This housing joins a robot's forearm tube to the reducer that rolls its wrist, and holds the roll motor and a spur gear pair in grease. We need 300 a year.

Measure x forward from the tube's end face. The tube offers a 120 mm pilot bore, eight M10 screws from inside on a 150 circle, and, on the right of that circle, a hole for a 6 mm dowel. The reducer's flange (244 across, ten M8 on 228, screwed from behind) seats at x = 70; its 212 mm tail reaches back to x = 50. The turning fork starts at x = 97. The gauge that sets the roll's zero fits a 6 mm hole in the fork and one in the housing's right side, at x = 55.

The motor's flange is at x = 0, 150 to the left of the roll axis: 110 pilot, four M8 on 145. Its pinion is 104 across the tips and ends at x = 45.5; the 32 mm washer that clamps it reaches x = 51.5. The wheel, 204 across, runs at x = 27 to 43 on a 70 × 90 × 10 bearing behind it. A 56 mm cable sleeve passes through a 72 × 8 seal.

Wrist and load bend the joint with about 2,200 N m at the tube. Splashes and weld spatter.

Both gear centres belong in one piece, so that no joint disturbs their 150 mm spacing. I make it a ductile iron sand casting, with at least 4 mm of stock on the milled faces.

A round collar of 262 takes the reducer, and a lobe on its left takes the motor. The pinion's chamber is bored 110, the same as the motor's pilot. One bore thus centres the motor and lets the 104 mm pinion pass in with it. From the front, the reducer's pilot, the gear chamber, the bearing seat and the seal seat step down on one axis.

At the tube a short spigot centres the case and eight M10 threads hold it. They leave out the motor's side. Under 2,200 N m the most loaded screw sees about 6 kN, which is small for an M10. The ten reducer screws pass through from the rear face in counterbores. Two threaded ports let grease in and out. The front rim ends at x = 95, 2 mm short of the fork.

The part in CadQuery (millimetres):

```python
"""Gear case. x runs forward along the roll axis, y to the left and z up; the tube's end face lies at x = 630."""

import math
import cadquery as cq

STOCK = 4
DRAFT = 1.5
LEAD = 0.8
EASY = 0.15
FLOAT = 0.015
GROOVE_W = 3.9
GROOVE_H = 2.4
PITCH = {8: 1.25, 10: 1.5}
POINT, JIG_POINT = (math.tan(math.radians(90 - angle / 2)) for angle in (140, 118))  # height of a drill's point, per mm of radius: on the mill, and in a jig

# the roll motor
MOTOR_FRAME = 130
MOTOR_PILOT = 110
SHAFT_WASHER = 32

# the reducer, measured from its output face
REDUCER_LENGTH = 72
REDUCER_FLANGE = 244
REDUCER_TAIL = 212
REDUCER_FLANGE_TO = 52

PINION_4_R, WHEEL_4_R = 2 * 50 / 2, 2 * 100 / 2
WHEEL_4_WIDTH = 16
BEARING_4 = (70, 90, 10)
SEAL_4 = (56, 72, 8)
ENTRY = 0.5
ZERO_HOLE = (6, 10)  # diameter and depth; with the roll at zero, this reamed hole and one in the fork take the mastering gauge
TUBE_END = 630
COLLAR_R = 131
COLLAR_END = 725
TUBE_SPIGOT = 120
OUTPUT_4 = 752
WHEEL_4_X = 673
MOTOR_4_Y = PINION_4_R + WHEEL_4_R
ZERO_4_X = 685


def polar(r, angle):
    return r * math.cos(math.radians(angle)), r * math.sin(math.radians(angle))


def spin(points, y=0):
    """Revolves an outline of (x, radius) about an axis along x."""
    return cq.Workplane("XY", origin=(0, y, 0)).polyline(points).close().revolve(360, (0, 0, 0), (1, 0, 0))


def slab(w, h, r, y, low, parting, high):
    """A rounded oblong raised along x, whose wall leans in both ways from the parting."""
    sections = []
    for x in sorted({low, parting, high}):
        by = abs(x - parting) * math.tan(math.radians(DRAFT))
        section = cq.Sketch().rect(w - 2 * by, h - 2 * by).vertices().fillet(r - by)
        sections.append(section.moved(cq.Location(cq.Vector(y, 0, x))))
    return cq.Workplane("YZ").placeSketch(*sections).loft(ruled=True)


def holes(at, points, d, depth, drill, drill_depth):
    """Blind holes under a plane, drilled deeper than they are finished."""
    r, pilot = d / 2, drill / 2
    tool = (
        cq.Workplane("XZ")
        .polyline([(0, 0), (r, 0), (r, -depth), (pilot, -depth), (pilot, -drill_depth), (0, -drill_depth - POINT * pilot)])
        .close()
        .revolve(360, (0, 0, 0), (0, 1, 0))
        .val()
    )
    return cq.Workplane(at).pushPoints(points).eachpoint(lambda loc: tool.moved(loc), True)


def tapped(at, points, size, depth):
    return holes(at, points, size, depth, round(size - PITCH[size], 1), depth + 2 * PITCH[size])


# the casting
rear, lobe = TUBE_END - STOCK - 5, MOTOR_FRAME / 2 + 3
part = spin([(rear, 0), (rear, COLLAR_R - 0.3), (TUBE_END + 4, COLLAR_R), (COLLAR_END + STOCK, COLLAR_R - 2.2), (COLLAR_END + STOCK, 0)])

motor_lobe = slab(MOTOR_4_Y + lobe - 60, 2 * lobe, 14, (60 + MOTOR_4_Y + lobe) / 2, rear, TUBE_END + 4, 664)
part = part.union(motor_lobe.faces(">X").edges().fillet(4))
# a fillet where the lobe meets the collar
part = part.edges(cq.selectors.BoxSelector((rear + 1, 100, -80), (670, 135, 80))).fillet(4)

dome = (
    cq.Sketch()
    .polygon([(650, 0), (650, 66), (692, 64), (692, 38), (704, 36), (704, 0), (650, 0)])
    .vertices(cq.selectors.NearestToPointSelector((692, 64, 0))).fillet(8).reset()
    .vertices(cq.selectors.NearestToPointSelector((692, 38, 0))).fillet(3).reset()
    .vertices(cq.selectors.NearestToPointSelector((704, 36, 0))).fillet(4).reset()
)
part = part.union(cq.Workplane("XY", origin=(0, MOTOR_4_Y, 0)).placeSketch(dome).revolve(360, (0, 0, 0), (1, 0, 0)))

# hose lug
lug = slab(34, 24, 4, 0, TUBE_END + 4, TUBE_END + 4, 662).faces(">X").edges().fillet(3)
part = part.union(lug.translate((0, 0, COLLAR_R - 1)))

# pad for the zero hole
part = part.union(slab(24, 30, 4, 6 - COLLAR_R, TUBE_END + 4, TUBE_END + 4, COLLAR_END - 1))

# raised arrowheads; a pair of them gives the axis's sense
size, flare = 24, 2.5
tip = size / 2 + flare * math.sqrt(10)
foot = -size / 2 - flare
out_y, out_z = polar(1, 180 - 18)
arrow_r = COLLAR_R - 1.5 - 3
arrow = (
    cq.Workplane(cq.Plane((ZERO_4_X, arrow_r * out_y, arrow_r * out_z), (1, 0, 0), (0, out_y, out_z)))
    .polyline([(-(tip - foot) / 3, foot), ((tip - foot) / 3, foot), (0, tip)])
    .close()
    .workplane(offset=5.5)
    .polyline([(-size / 3, -size / 2), (size / 3, -size / 2), (0, size / 2)])
    .close()
    .loft(ruled=True)
)
part = part.union(arrow).union(arrow.mirror("XY"))

# the bore, from the way for the sleeve to the rim
seat, floor = OUTPUT_4 - REDUCER_FLANGE_TO, WHEEL_4_X - WHEEL_4_WIDTH - 3
pilot = OUTPUT_4 - REDUCER_LENGTH - 2
bearing = floor + 1 - BEARING_4[2]
seal = bearing - 2 - SEAL_4[2]
sleeve_r, seal_r, relief_r = (SEAL_4[0] + 4) / 2, SEAL_4[1] / 2, (BEARING_4[1] - 7) / 2
bearing_r, chamber_r, pilot_r = (BEARING_4[1] + FLOAT) / 2, (REDUCER_TAIL - 3) / 2, REDUCER_TAIL / 2
part = part.cut(spin([
    (TUBE_END - 6, 0), (TUBE_END - 6, sleeve_r), (seal, sleeve_r),  # way for the sleeve
    (seal, seal_r), (bearing - 2 - LEAD, seal_r), (bearing - 2, seal_r + LEAD),  # seal seat
    (bearing - 2, relief_r), (bearing - 0.5, relief_r),  # relief
    (bearing - 0.5, bearing_r), (floor - LEAD, bearing_r), (floor, bearing_r + LEAD),  # bearing seat
    (floor, chamber_r), (pilot, chamber_r),  # gear chamber
    (pilot, pilot_r), (seat - LEAD, pilot_r), (seat, pilot_r + LEAD),  # pilot bore for the reducer
    (seat, REDUCER_FLANGE / 2 + 1), (COLLAR_END, REDUCER_FLANGE / 2 + 1),  # reducer face
    (COLLAR_END, COLLAR_R + 2), (COLLAR_END + STOCK, COLLAR_R + 2), (COLLAR_END + STOCK, 0),  # rim
]))

# spigot's end, tube face and motor face
spigot_r = (TUBE_SPIGOT - EASY) / 2
part = part.cut(spin([(rear, 0), (TUBE_END - 5, 0), (TUBE_END - 5, spigot_r), (TUBE_END, spigot_r), (TUBE_END, 250), (rear, 250)]))

# the motor's side
groove, groove_r = TUBE_END + GROOVE_H, MOTOR_PILOT / 2 + GROOVE_W
washer_r = (SHAFT_WASHER + 10) / 2
part = part.cut(spin([
    (TUBE_END, 0), (TUBE_END, groove_r), (groove, groove_r),  # O-ring seat
    (groove, MOTOR_PILOT / 2 + 0.5), (groove + 0.5, MOTOR_PILOT / 2), (WHEEL_4_X + 6, MOTOR_PILOT / 2),  # pinion chamber
    (WHEEL_4_X + 6, washer_r), (WHEEL_4_X + 11, washer_r), (WHEEL_4_X + 11, 0),  # room for the shaft washer
], MOTOR_4_Y))

# grease plugs
part = part.cut(cq.Workplane("YZ", origin=(704, MOTOR_4_Y + 14, 0)).circle(5).extrude(-28))
part = part.cut(cq.Workplane("XY", origin=(666, 0, 0.5 - COLLAR_R)).circle(5).extrude(28.5))

# tube screws, dowel hole and motor screws
tube_face = cq.Plane((TUBE_END, 0, 0), (0, 1, 0), (-1, 0, 0))
motor_face = cq.Plane((TUBE_END, MOTOR_4_Y, 0), (0, 1, 0), (-1, 0, 0))
part = part.cut(tapped(tube_face, [polar(150 / 2, a) for a in (60, 94, 128, 162, 198, 232, 266, 300)], 10, 16))
part = part.cut(holes(tube_face, [(-150 / 2, 0)], 6, 8, 5.8, 10))
part = part.cut(tapped(motor_face, [polar(145 / 2, a) for a in (45, 135, 225, 315)], 8, 17))

# reducer screws
part = (
    part.copyWorkplane(cq.Workplane(tube_face))
    .pushPoints([polar(228 / 2, a) for a in range(45, 316, 30)])
    .cboreHole(9, 14, 20)
)

# zero hole
zero_r, zero_depth = ZERO_HOLE[0] / 2, ZERO_HOLE[1]
zero_drill = zero_r - 0.05
part = part.cut(
    cq.Workplane("XY", origin=(ZERO_4_X, -COLLAR_R - 5, 0))
    .polyline([
        (0, -0.5), (zero_r + ENTRY + 0.5, -0.5), (zero_r, ENTRY), (zero_r, zero_depth),
        (zero_drill, zero_depth), (0, zero_depth + JIG_POINT * zero_drill),
    ])
    .close()
    .revolve(360, (0, 0, 0), (0, 1, 0))
)

result = part
```
